Hold a motor's encoder board square and central in front of the magnet on the shaft's end. The carrier rests on a 0.8 mm steel sheet on the rear shield, inside a 46 mm recess, and takes its position from two 2.5 mm holes in the shield, 2 deep, at radius 20 and opposite each other. From the sheet, the magnet's face is 4.2 mm up, on an 11 mm hub, and the board's near face must stand 2.4 mm beyond it. The board is 42 mm round, 1.2 thick, with a flat 16 mm from its centre on the side between the holes. Three M2.5 screws at radius 17.5, one opposite the flat and the others 120 degrees round from it, go through into the shield. A connector 17 wide and 4.2 high hangs under the board at the flat and is plugged in from that side. It gets to about 98 °C, in 20,000 motors a year.

The board's height follows from the magnet: 4.2 + 2.4 = 6.6 mm. Three 5.6 mm posts end there, and the screws run straight through them, so the stack is clamped to the shield.

A cup in moulded PBT with 30% glass suits this, as it insulates and holds its size at 98 °C. Its rim has a bore of 42.3 mm, which centres the board with 0.12 to 0.15 mm all round. Ribs of 1.2 mm tie the posts to the rim. Two 2.4 mm pegs, 2.5 long, pass the sheet and reach 1.7 mm into the shield's holes, short of their floor.

The floor is 1.5 mm thick, which leaves 5.1 mm under the board for the 4.2 mm connector. A 15 mm hole clears the hub. On the side of the flat the rim is cut away over 22 mm for the plug. Rim, posts and ribs draft by about 1 degree, so the piece leaves a plain two-part mould.

The model, in build123d:

```python
"""Encoder carrier. A cup whose two pegs centre and clock it in the shield and whose rim centres the board; open on +y for the plug."""

import math
from build123d import *

EDGE = 0.3
CARRIER_WALL, CARRIER_SEAT, CARRIER_BORE, CARRIER_POST, CARRIER_MOUTH = 1.5, 6.6, 15, 5.6, 22
CARRIER_PEG = 2.4
CARRIER_PEG_L = 2.5
CARRIER_PEG_R = 20
BOARD_D = 42
BOARD_T = 1.2
BOARD_PLAY = 0.3
BOARD_SCREW_R = 17.5
BOARD_SCREW_ANGLE = 30
BOARD_HOLE = 2.7
HOOD_DRAFT = 1


def lean(depth, angle):
    return depth * math.tan(math.radians(angle))


def half_section(*points):
    """A face to revolve about z, from (r, z) or (r, z, corner radius)."""
    with BuildSketch(Plane.XZ) as section:
        Polygon(*[p[:2] for p in points], align=None)
        for r, z, radius in (p for p in points if len(p) == 3):
            fillet(section.vertices().sort_by_distance((r, z, 0))[0], radius)
    return section.sketch


top, bore, inside = CARRIER_SEAT + BOARD_T, CARRIER_BORE / 2, (BOARD_D + BOARD_PLAY) / 2
slope = lean(top, HOOD_DRAFT)
with BuildPart() as carrier:
    revolve(half_section(
        (bore, 0), (inside + CARRIER_WALL + slope, 0), (inside + CARRIER_WALL, top), (inside, top), (inside - slope, CARRIER_WALL, 0.6),
        (bore + 0.1, CARRIER_WALL)), Axis.Z)
    with PolarLocations(CARRIER_PEG_R, 2):
        Cylinder(CARRIER_PEG / 2, CARRIER_PEG_L, align=(Align.CENTER, Align.CENTER, Align.MAX))
    chamfer(carrier.edges().group_by(Axis.Z)[0], EDGE)
    with BuildSketch(Plane.XY.offset(CARRIER_SEAT)):
        with PolarLocations(BOARD_SCREW_R, 3, BOARD_SCREW_ANGLE):
            Circle(CARRIER_POST / 2)
            Rectangle(inside - BOARD_SCREW_R + 0.5, CARRIER_WALL - 0.3, align=(Align.MIN, Align.CENTER))
    extrude(amount=CARRIER_WALL / 2 - CARRIER_SEAT, taper=-HOOD_DRAFT)
    with BuildSketch(Plane.XY.offset(CARRIER_WALL)):
        with Locations((0, inside)):
            Rectangle(CARRIER_MOUTH, CARRIER_MOUTH / 2)
    extrude(amount=top, taper=-HOOD_DRAFT, mode=Mode.SUBTRACT)
    with PolarLocations(BOARD_SCREW_R, 3, BOARD_SCREW_ANGLE):
        Hole(BOARD_HOLE / 2)

result = carrier.part
```
